- The exchangeable end of a vacuum nozzle: picks up an M1.4 screw, holds it upright and lets a bit turn it.
- Datum: the nozzle sleeve's lower face; sizes downward.
- Sleeve: M6 x 0.5 thread, 7 deep, outside 13.
- Bit: 1.4 mm stem on the same axis, end 27 down when at rest.
- Screw: head 2.5 across, 2 to 5 long. The bit must stand in its recess when the head is seated.
- Some holes lie in recesses 5 wide and 20 deep.
- Vacuum 0.08 MPa, from above.
- Presses on the work with 7 to 11 N, 340 N if the drive is blocked.
- Changed by hand with a spanner. 300 a year with the machines, spares besides.

The nose is 4 mm across and 25.5 mm long, so it enters the 5 mm recesses. Inside, a cone of 3.5 mm leads the head into a 2.7 mm pocket, which leaves 0.2 mm of play.

The pocket ends in a flat seat 1.5 mm deep, at 26.5 mm down, so the bit stands 0.5 mm through it. The head closes the 2.1 mm throat, and the vacuum pulls with 0.08 × 3.5 = 0.28 N. The bit leaves a ring of 0.35 mm for the air.

At the mouth the wall is only 0.25 mm. If the drive is blocked, 340 N on that 2.9 mm² ring gives about 115 MPa, which stainless 303 bears.

It is turned from 8 mm hexagon bar: 2.5 mm of the hexagon remains for the spanner. The nose is turned in two lengths because it is slim.

The model, in build123d:

```python
"""Nozzle tip. A cone leads the screw's head into a pocket 0.2 over its size, where it lies square on a seat and shuts the throat; the bit stands 0.5 through the seat. z points up, and the sleeve's lower face lies at z = -47."""

import math
from build123d import *

UP = (0, 0, 1)
CUT = Mode.SUBTRACT
DRILL_POINT = 140
SLEEVE_Z = (-47, -13)
TIP_D, TIP_BORE, TIP_Z = 4, 2.7, -75  # for M1.4 screws; tip and bit are changed with the screw
TIP_MOUTH, TIP_SEAT, TIP_THROAT = (3.5, 0.7), 1.5, (2.1, 2)  # diameter and length; the seat's depth


def facing(spot, way, x_way=None):
    """A place whose z points along way."""
    return Plane(origin=spot, x_dir=x_way, z_dir=way).location


def turned(profile, spots=((0, 0, 0),), way=UP, mode=Mode.ADD):
    """A profile of (radius, height) revolved at each spot."""
    body = Solid.revolve(Face(Wire.make_polygon([(r, 0, z) for r, z in profile])), 360, Axis.Z)
    with Locations(*(facing(spot, way) for spot in spots)):
        add(body, mode=mode)


def shaft(profile):
    """A solid of (radius, z) corners about the z axis."""
    turned([(0, profile[0][1]), *profile, (0, profile[-1][1])])


def groove(z, d, width):
    turned([(d / 2, z), (d, z), (d, z + width), (d / 2, z + width)], mode=CUT)


TIP_AF, TIP_HEXAGON_Z, TIP_RELIEF = 8, (SLEEVE_Z[0] - 2.5, SLEEVE_Z[0]), (SLEEVE_Z[0], 5.2, 1.3)
TIP_NOSE = [(TIP_D / 2, TIP_Z), (TIP_D / 2, TIP_HEXAGON_Z[0])]
TIP_TAIL = [(2.6, SLEEVE_Z[0] + 6), (3, SLEEVE_Z[0] + 5.6), (3, SLEEVE_Z[0])]  # M6 x 0.5

seat, r, throat = TIP_Z + TIP_SEAT, TIP_BORE / 2, TIP_THROAT[0] / 2
above = seat + TIP_THROAT[1]
with BuildPart() as tip:
    shaft(TIP_TAIL + [(TIP_D / 2, SLEEVE_Z[0])] + TIP_NOSE[::-1])
    groove(*TIP_RELIEF)
    with BuildSketch(Plane.XY.offset(TIP_HEXAGON_Z[0])):
        RegularPolygon(TIP_AF / 2, 6, major_radius=False)
    extrude(amount=TIP_HEXAGON_Z[1] - TIP_HEXAGON_Z[0])
    turned([(0, TIP_Z), (TIP_MOUTH[0] / 2, TIP_Z), (r, TIP_Z + TIP_MOUTH[1]), (r, seat), (throat, seat), (throat, above),
            (r, above + (r - throat) / math.tan(math.radians(DRILL_POINT / 2))), (r, TIP_TAIL[0][1]), (0, TIP_TAIL[0][1])], mode=CUT)

result = tip.part
```
